Yearly quantity: 200. The part closes the rear of a cupboard's upper case, from the serving counter past an open niche to the top, and keeps the case square. Its front is seen in the niche and through glass doors. Pulls on the case run through the sides, and dishes don't rest on it.

With x from the middle and z from the counter's top: the sides have rebates 6 deep, with outer walls at x = ±391. A rebate in the counter, 788 wide, has its floor at z = −16. The top board's upper face is at z = 1187.

Pilots for 3 × 20 countersunk screws wait at x = ±382, z = 176, 452, 792 and 1132; at x = 0, z = 362 and 1177; and at x = −300, 0 and 300, z = −8. The surrounding wood is solid and moves with the seasons.

To keep the case square, this panel has to hold its own size while the solid wood round it moves. Oak-faced plywood does that and shows the right grain in the niche. A solid panel this wide would swell 781 × 1.5% = 12 mm and burst out of its rebates.

One sheet, 6 mm thick, fills the rebates and lies flush at the rear. It is 781 mm wide, which leaves 0.5 mm at each side. It is 1202.5 mm high, from 0.5 mm above the counter's rebate floor to the top board's upper face. In one piece it needs no joint across the niche.

It is sawn to size. Thirteen holes, 3.5 mm across, are drilled and countersunk from behind, so the screw heads don't stand out towards the wall.

CAD program (CadQuery, mm):

```python
"""Upper back. Its lower edge is at z = 0, which is 15.5 below the counter's top; the levels among the constants count from the floor, but those in UPPER_BACK_SCREW_ZS from UPPER_Z."""

import cadquery as cq

WIDTH, HEIGHT = 800, 1985
SIDE_T, BOARD_T, COUNTER_T = 27, 20, 22
RAIL_Z = 578  # underside of the drawer rails
POCKET_H = 98  # opening for the drawers
NICHE_H = 352
CROWN_H = 60
BACK_T, REBATE_W, COUNTER_REBATE_H = 6, 18, 16
HALF = WIDTH / 2 - SIDE_T
COUNTER_RAIL_Z = RAIL_Z + BOARD_T + POCKET_H
BASE_H = COUNTER_RAIL_Z + BOARD_T
COUNTER_Z = BASE_H + COUNTER_T
UPPER_Z = COUNTER_Z + NICHE_H + BOARD_T
CROWN_Z = HEIGHT - CROWN_H
TOP_Z = CROWN_Z - BOARD_T
UPPER_BACK_SCREW_ZS = (80, 420, 760)
COUNTER_BACK_SCREW_XS = (-300, 0, 300)
BACK_SCREW_XS = -HALF - REBATE_W / 2, HALF + REBATE_W / 2
UPPER_BACK_SCREWS = [(x, z) for x in BACK_SCREW_XS for z in (COUNTER_Z + NICHE_H / 2, *[UPPER_Z + h for h in UPPER_BACK_SCREW_ZS])]
UPPER_BACK_SCREWS += [(0, UPPER_Z - BOARD_T / 2), (0, TOP_Z + BOARD_T / 2)] + [(x, COUNTER_Z - COUNTER_REBATE_H / 2) for x in COUNTER_BACK_SCREW_XS]
UPPER_BACK_Z = COUNTER_Z - COUNTER_REBATE_H + 0.5
BACK_SCREW = (3, 20)

low = UPPER_BACK_Z
high = TOP_Z + BOARD_T
screws = UPPER_BACK_SCREWS

panel = (
    cq.Workplane("XY")
    .box(2 * (HALF + REBATE_W) - 1, BACK_T, high - low, centered=(True, False, False))
    .copyWorkplane(cq.Workplane("ZX", origin=(0, BACK_T, 0)))
    .pushPoints([(z - low, x) for x, z in screws])
    .cskHole(BACK_SCREW[0] + 0.5, 2 * BACK_SCREW[0], 90)
)

result = panel
```
